At the wrist of a palletizing robot, a long rod that keeps the load level ends in this eye. From the pin's axis and the eye's middle plane: a sealed bearing, 30 × 58 × 42 mm, lies from 22 mm on one side of the plane to 20 mm on the other, and must stay put both ways. The eye swings in a slot 56 mm wide, whose floor is 69 mm from the axis. The rod is 30 mm thick, threaded M30×2 over 70 mm, and its end stands 86 mm from the axis. To level the load it is screwed up to 6 mm further in or out, then locked by a nut 46 mm across flats. It pulls and pushes with up to 4.6 kN. One per robot, 300 a year.

With 4.6 kN the stresses are only a few megapascals; bearing and thread set the size. I mill the eye from a C45 block, since 300 a year would not pay for a forging die.

The head is 84 mm across, which leaves 13 mm around the bearing, and 50 mm thick, which leaves 3 mm to each wall of the slot. The bearing rests on a 3 mm shoulder and is held by a circlip on the other side. So it is pressed in from one side only, and the bore is cut in one pass.

The shank ends 124 mm from the axis, which puts 38 mm of rod in the thread. Screwed 6 mm out, the rod still holds over 32 mm, more than its diameter. Screwed 6 mm in, it needs 44 mm, so the thread is 46 mm deep. The shank is 42 mm deep, with 6 mm of steel beside the thread, and meets the head in 16 mm radii.

The model, in FreeCAD:

```python
"""Horn eye."""

import math
import FreeCAD as App
import Part
from FreeCAD import Vector

SEAT = 0.03  # the bearing's seat is so much under its size, for a press fit: N7
LEAD_IN = 0.8

EYE_BEARING = (30, 58, 42)
EYE_D, EYE_WIDE, EYE_SHOULDER, EYE_THROAT = 84, 50, 3, 50
EYE_CIRCLIP = (61, 2, 2.15)  # DIN 472 58 x 2: groove, ring, slot
EYE_SEAT = EYE_SHOULDER - EYE_WIDE / 2
EYE_TOP = EYE_SEAT + EYE_BEARING[2]
ROD_D = 30
HORN_PITCH = 2  # coarser than the 1.5 at the rod's other end, so that turning the rod levels the load
ROD_EYE = (124, 42)  # length from its pin, depth
ROD_EYE_TAP = 46  # depth of the full thread


def turned(profile):
    """A round body about z from corners (radius, z)."""
    points = [Vector(r, 0, z) for r, z in profile]
    face = Part.Face(Part.makePolygon(points + points[:1]))
    return face.revolve(Vector(0, 0, 0), Vector(0, 0, 1), 360)


def tapped(at, out, d, depth, pitch):
    """A blind tapped hole, with the thread's runout at core size."""
    inward = out * -1
    thread = Part.makeCylinder(d / 2, depth, at, inward)
    core = Part.makeCylinder((d - pitch) / 2, depth + 2 * pitch, at, inward)
    return [thread, core]


def bore_eye():
    """The seat of an eye's bearing, with its shoulder and circlip groove."""
    r = (EYE_BEARING[1] - SEAT) / 2
    face = EYE_WIDE / 2
    groove_end = EYE_TOP + EYE_CIRCLIP[2]
    return turned([
        (0, -face - 1),
        (EYE_THROAT / 2, -face - 1),
        (EYE_THROAT / 2, EYE_SEAT),
        (r, EYE_SEAT),
        (r, EYE_TOP),
        (EYE_CIRCLIP[0] / 2, EYE_TOP),
        (EYE_CIRCLIP[0] / 2, groove_end),
        (r, groove_end),
        (r, face - LEAD_IN),
        (r + LEAD_IN, face),
        (r + LEAD_IN, face + 1),
        (0, face + 1),
    ])


def eye_outline(long, deep, z):
    """One eye on a shank."""
    r, fillet = EYE_D / 2, 16
    # centre of the fillet between the eye and the shank
    cy = deep / 2 + fillet
    cx = math.sqrt((r + fillet) ** 2 - cy ** 2)
    turn = (math.pi / 2 + math.atan2(cy, cx)) / 2  # halfway round the fillet
    upper = [
        Vector(long, deep / 2, z),
        Vector(cx, deep / 2, z),
        Vector(cx - fillet * math.cos(turn), cy - fillet * math.sin(turn), z),
        Vector(cx * r / (r + fillet), cy * r / (r + fillet), z),
    ]
    lower = [Vector(p.x, -p.y, p.z) for p in upper]
    edges = [
        Part.LineSegment(upper[0], upper[1]),
        Part.Arc(upper[1], upper[2], upper[3]),
        Part.Arc(upper[3], Vector(-r, 0, z), lower[3]),
        Part.Arc(lower[3], lower[2], lower[1]),
        Part.LineSegment(lower[1], lower[0]),
        Part.LineSegment(lower[0], upper[0]),
    ]
    return Part.Face(Part.Wire([edge.toShape() for edge in edges]))


size = ROD_EYE

eye = eye_outline(*size, -EYE_WIDE / 2).extrude(Vector(0, 0, EYE_WIDE))
for hole in tapped(Vector(size[0], 0, 0), Vector(1, 0, 0), ROD_D, ROD_EYE_TAP, HORN_PITCH):
    eye = eye.cut(hole)
eye = eye.cut(bore_eye())

result = eye
Part.show(result)
```
